A drawer opens its own front door: an anodised aluminium cam on the drawer pushes a ramp on the door's inner face. Please design that ramp.

Datum is the door's hinge axis, along its lower edge. With the door shut, its inner face stands 6.5 mm in front of the axis. Two M3 studs stand 7 mm out of that face, 18.5 and 52.5 mm above the axis. The cam is 5 mm thick, and its middle runs 22 mm to the right of the studs, seen from the front. Shut, its upright front is 3 mm in front of the axis and ends 47.5 mm above it; below 26.5 mm height it curves back with a radius of 19 mm into a level sole, 7.5 mm above the axis.

The sole must hold the door open at 85 to 90 degrees against a closing moment of 0.1 N m. Stay between 13.5 and 81.5 mm above the axis, where hinge lug and stiffener begin, and within 15 mm of the door. Damp air; 300 a year.

The cam slides along this piece at every opening, with no grease near cell cultures. Acetal runs dry on anodised aluminium, and at this volume it is milled from plate.

The track is 9 mm wide, so the 5 mm cam stays on it with some sideways error. Its lower part is 3 mm thick and leaves 0.5 mm to the shut cam. From there it rises through a 20 mm radius to a crest rounded to 5 mm, which stands 11.7 mm off the door and about 70 mm above the hinge.

Once the cam has passed, its sole rests on the crest. With the sole 7.5 mm above the axis, the door stands at 88 degrees. The closing moment presses there with only 0.1 / 0.07 = 1.4 N.

A 3 mm flange beside the track takes both studs through 3.4 mm holes. The nuts so lie well clear of the cam.

The model, in build123d:

```python
"""Door ramp, drawn in its place on the shut door.

x runs to the front, y to the right, z up. The hinge axis lies along y, at x = 456.5 and z = 203.5."""

import math
from build123d import *

X, Y, Z = Vector(1, 0, 0), Vector(0, 1, 0), Vector(0, 0, 1)
DOOR_X = 463
RAMP_STUDS, RAMP_T = [(-170, z) for z in (222, 256)], 3
RAMP_Y, RAMP_Z, RAMP_PEAK = (-175, -152, -143), (217.5, 252, 282), (450, 276)  # its flange and its track
UNC_D = 3.505
CLEAR = {2: 2.4, 2.5: 2.9, 3: 3.4, UNC_D: 4, 4: 4.5}


def on(axis, at, points):
    """Points of a sketch across that axis, in space."""
    return [{"x": (at, a, b), "y": (a, at, b), "z": (a, b, at)}[axis] for a, b in points]


def outline(*corners):
    """A closed sketch through corners (a, b), or (a, b, radius) where one is rounded."""
    with BuildSketch() as sketch:
        with BuildLine():
            ends = []
            for k, corner in enumerate(corners):
                here, before, after = (Vector(c[0], c[1]) for c in (corner, corners[k - 1], corners[(k + 1) % len(corners)]))
                radius = corner[2] if len(corner) > 2 else 0
                back, ahead = (before - here).normalized(), (after - here).normalized()
                half = math.acos(max(back.dot(ahead), -1)) / 2
                ends.append((here + back * radius / math.tan(half), here + ahead * radius / math.tan(half)))
                if radius:
                    ThreePointArc(ends[-1][0], here + (back + ahead).normalized() * radius * (1 / math.sin(half) - 1), ends[-1][1])
            for (_, start), (end, _) in zip(ends, ends[1:] + ends[:1]):
                if (end - start).length > 1e-6:
                    Line(start, end)
        make_face()
    return sketch.sketch


def rect(a0, a1, b0, b1, r=0):
    return outline((a0, b0, r), (a1, b0, r), (a1, b1, r), (a0, b1, r))


def plane(axis, at):
    """The sketch plane across an axis: its a and b are the other two coordinates, in their order."""
    return {"x": Plane.YZ.offset(at), "y": Plane.XZ.offset(-at), "z": Plane.XY.offset(at)}[axis]


def pad(axis, start, end, *sketches, mode=Mode.ADD):
    way = {"x": X, "y": Y, "z": Z}[axis] * math.copysign(1, end - start)
    extrude([plane(axis, start) * face for sketch in sketches for face in sketch.faces()], amount=abs(end - start), dir=way, mode=mode)


def bore(d, depth, way, *mouths, lead=0):
    """Flat-bottomed holes, with a lead-in chamfer at the mouth."""
    with Locations(*[Plane(mouth, z_dir=way) for mouth in mouths]):
        Cylinder(d / 2, depth, align=(Align.CENTER, Align.CENTER, Align.MIN), mode=Mode.SUBTRACT)
        if lead:
            Cone(d / 2 + lead, d / 2, lead, align=(Align.CENTER, Align.CENTER, Align.MIN), mode=Mode.SUBTRACT)


(flange, left, right), (low, rise, high), face = RAMP_Y, RAMP_Z, DOOR_X - RAMP_T
with BuildPart() as ramp:  # the drawer's cam runs up it, and then slides over its crest, which holds the door at 88 degrees
    pad("y", left, right, outline((DOOR_X, low), (DOOR_X, high), (face, high), (*RAMP_PEAK, 5), (face, rise, 20), (face, low)))
    pad("y", flange, left, rect(face, DOOR_X, low, RAMP_STUDS[1][1] + 5))
    bore(CLEAR[3], RAMP_T, X, *on("x", face, RAMP_STUDS))

result = ramp.part
```
